A magnetic gripper hangs from a robot's tool face like a shelf from a wall. The adapter joins the gripper's frame to that face.

- Tool face to ISO 9409-1-200-6-M12: 125 mm pilot bore, 6 mm deep; six M12 threads on a 200 mm circle; a 12 mm dowel on the same circle, straight above the axis and midway between two threads.
- Frame: two upright plates, 12 mm thick and 152 mm apart between centres. They reach from 62 mm below the axis to 58 mm above it and butt against the adapter's outer face. Room is needed round them for the joint.
- Screws are driven from the gripper's side, with washers 24 mm across.
- Load: 206 kg with its middle 475 mm out, about 1,000 N m, doubled by acceleration. Directions reverse, as the gripper is turned over.
- The gripper must return to the same place after removal.
- 100 a year.

The frame's plates are welded on, so the adapter is S355. It is a turned disc, 240 mm across and 30 mm thick.

The plates' lower corners lie 103 mm from the axis, which leaves 17 mm of face outside them for the weld. The same diameter keeps 13 mm of steel outside the screw holes. The outermost washers clear the plates by 6 mm.

A spigot of 124.96 mm, 5 mm high, centres the disc in the pilot without reaching its floor, and the reamed 12 mm hole sets the angle. Together they bring the gripper back to its place.

At 2,000 N m the most loaded of the six M12 screws sees about 2,000 / (3 × 0.1) = 6.7 kN. A 60 mm bore through the middle saves 0.8 kg at the end of the arm. The hole circle is made on the mill.

CAD program (FreeCAD, mm):

```python
"""Adapter. z = 0 is the face that lies on the tool face; +z points to the gripper, and +y is up."""

import math
import FreeCAD as App
import Part
from FreeCAD import Vector

LEAD_IN = 0.5  # chamfer on bores, spigots and shaft ends
CLEAR = {3: 3.4, 4: 4.5, 5: 5.5, 6: 6.6, 8: 9, 10: 11, 12: 13.5, 16: 17.5, 20: 22}  # ISO 273


def polar(r, angle):
    return r * math.cos(math.radians(angle)), r * math.sin(math.radians(angle))


def ring(r, count, start=0):
    return [polar(r, start + 360 * k / count) for k in range(count)]


def stepped(z, *steps, bore=False):
    """Points (diameter, z) of a turned contour from steps (diameter, length), with a lead-in at each open end."""
    points = []
    for d, length in steps:
        points += [(d, z), (d, z + length)]
        z += length
    lead = 2 * LEAD_IN * (1 if bore else -1)
    (d0, z0), (d1, z1) = points[0], points[-1]
    first = [(d0 + lead, z0), (d0, z0 + LEAD_IN)]
    last = [(d1, z1 - LEAD_IN), (d1 + lead, z1)]
    return first + points[1:-1] + last


def bored(z, *steps):
    return stepped(z, *steps, bore=True)


SLIP = 0.04
TOOL_RING = ring(100, 6)
TOOL_PILOT = 125
TOOL_DOWEL = [polar(100, 90)]
ADAPTER_D, ADAPTER_T = 240, 30


def half_section(outside, inside):
    points = [Vector(d / 2, 0, z) for d, z in outside + inside[::-1]]
    return Part.Face(Part.makePolygon(points + points[:1]))


def holes(points, d):
    return [Part.makeCylinder(d / 2, ADAPTER_T + 2, Vector(x, y, -1)) for x, y in points]


outside = stepped(-5, (TOOL_PILOT - SLIP, 5), (ADAPTER_D, ADAPTER_T))
inside = bored(-5, (60, ADAPTER_T + 5))
adapter = half_section(outside, inside).revolve(Vector(0, 0, 0), Vector(0, 0, 1), 360)

screw_holes = holes(TOOL_RING, CLEAR[12])
dowel = holes(TOOL_DOWEL, 12)

result = adapter.cut(screw_holes + dowel)
Part.show(result)
```
